The slide of a belt-driven camera lift has to be fixed to its belt by this block, which passes on up to 620 N either way. The belt is 20 mm wide and open, its two ends meet here, and its body is 1.8 mm thick without the teeth; the teeth lie in a steel plate, 60 × 34 × 7.5, tapped M4 at 40 × 27 mm, whose toothed face is 28.5 mm from the inside of the slide's 7 mm web. Measured from the belt's centreline there is 18 mm of room on one side and 19 mm on the other, 20 mm rubber buffers, their axis 15 mm from the inside of the web and 6 mm off that centreline towards the 18 mm side, strike the block's ends if the lift overruns, and a fitter must be able to see that the belt's ends touch. Make 120 a year.

The belt must be gripped without crushing it. The block therefore has a channel 20.6 wide and 1.8 deep, just the belt's body, and the lands beside it seat on the steel plate. The screws can then be drawn tight metal to metal.

It is a 90 × 34 mm block of 6061-T6, milled in two set-ups. Towards the slide it narrows to an 18 mm neck, which leaves shoulders for the heads of four M4 × 30 screws; they stay 2 mm below the web.

The belt pulls 28 mm from the web, so 620 N makes 17 N m. Two M6 threads 72 mm apart hold it, with about 240 N on the one that pulls, and two 5 mm dowels between them carry the shear. The length that spaces those screws also gives the buffers solid ends to hit. An 8 mm hole through the middle shows the belt's joint.

The model, in FreeCAD:

```python
"""Belt block. Its lands seat on the clamp plate, with the belt in the channel between them.

The inside of the slide's web lies at x = 47, the plate's toothed face at x = 18.5 and the belt's centreline at y = -17;
z runs along the belt, from the block's middle.
"""

import math
import FreeCAD as App
import Part
from FreeCAD import Vector

LEFT = Vector(-1, 0, 0)
RIGHT = Vector(1, 0, 0)
SIDES = (-1, 1)
THREAD = {4: {"clear": 4.5}, 6: {"pitch": 1, "core": 5}}
LEAD_IN = 0.5
DOWEL, DOWEL_L, DOWEL_FIT = 5, 16, 0.02  # ISO 2338; reamed so much under in the piece that keeps the pin, and over in its mate
BELT_Y = -17
LIFT_BELT_W = 20
LIFT_TEETH = 24
PITCH = 5
BELT_BACK = 1.2
BELT_LAND = 0.6
LIFT_CLAMP = (60, 34, 7.5, 40, 27)
BELT_PLAY, BELT_BLOCK_L, BELT_BLOCK_NECK, CLAMP_SCREW_L, BELT_BOLT_Z, BELT_DOWEL_Z, SIGHT_D = 0.3, 90, 18, 30, 36, 20, 8
SLIDE_X = (37, 54)
SLIDE_WEB = 7
LIFT_R = LIFT_TEETH * PITCH / (2 * math.pi)
CLAMP_X, WEB_X = LIFT_R - BELT_LAND, SLIDE_X[1] - SLIDE_WEB
CLAMP_HEAD_X = CLAMP_X - LIFT_CLAMP[2] + CLAMP_SCREW_L
CLAMP_BOLTS = [(BELT_Y + a * LIFT_CLAMP[4] / 2, b * LIFT_CLAMP[3] / 2) for a in SIDES for b in SIDES]


def block(x0, x1, width):
    """A box as long as the block, centred on the belt."""
    return Part.makeBox(x1 - x0, width, BELT_BLOCK_L, Vector(x0, BELT_Y - width / 2, -BELT_BLOCK_L / 2))


def plain(point, way, d, depth):
    """The cutter of a hole; way leads into the metal."""
    return Part.makeCylinder(d / 2, depth, point, way)


def tapped(point, way, m, depth):
    core = plain(point, way, THREAD[m]["core"], depth + 3 * THREAD[m]["pitch"])
    return plain(point, way, m, depth).fuse(core)


def reamed(point, way, d, depth, head):
    lead_in = Part.makeCone(head / 2, d / 2, (head - d) / 2, point, way)
    return plain(point, way, d, depth).fuse(lead_in)


clamp = block(CLAMP_X, CLAMP_HEAD_X, LIFT_CLAMP[1])
clamp = clamp.fuse(block(CLAMP_HEAD_X, WEB_X, BELT_BLOCK_NECK)).removeSplitter()
clamp = clamp.cut(block(CLAMP_X, LIFT_R + BELT_BACK, LIFT_BELT_W + 2 * BELT_PLAY))

for y, z in CLAMP_BOLTS:
    clamp = clamp.cut(plain(Vector(CLAMP_X, y, z), RIGHT, THREAD[4]["clear"], CLAMP_HEAD_X - CLAMP_X))
clamp = clamp.cut(plain(Vector(WEB_X, BELT_Y, 0), LEFT, SIGHT_D, WEB_X - LIFT_R - BELT_BACK))  # shows that the belt's ends butt
for s in SIDES:
    clamp = clamp.cut(tapped(Vector(WEB_X, BELT_Y, s * BELT_BOLT_Z), LEFT, 6, 15))
for s in SIDES:
    clamp = clamp.cut(reamed(Vector(WEB_X, BELT_Y, s * BELT_DOWEL_Z), LEFT, DOWEL - DOWEL_FIT, DOWEL_L - SLIDE_WEB + 2, DOWEL + 2 * LEAD_IN))

result = clamp.removeSplitter()
Part.show(result)
```
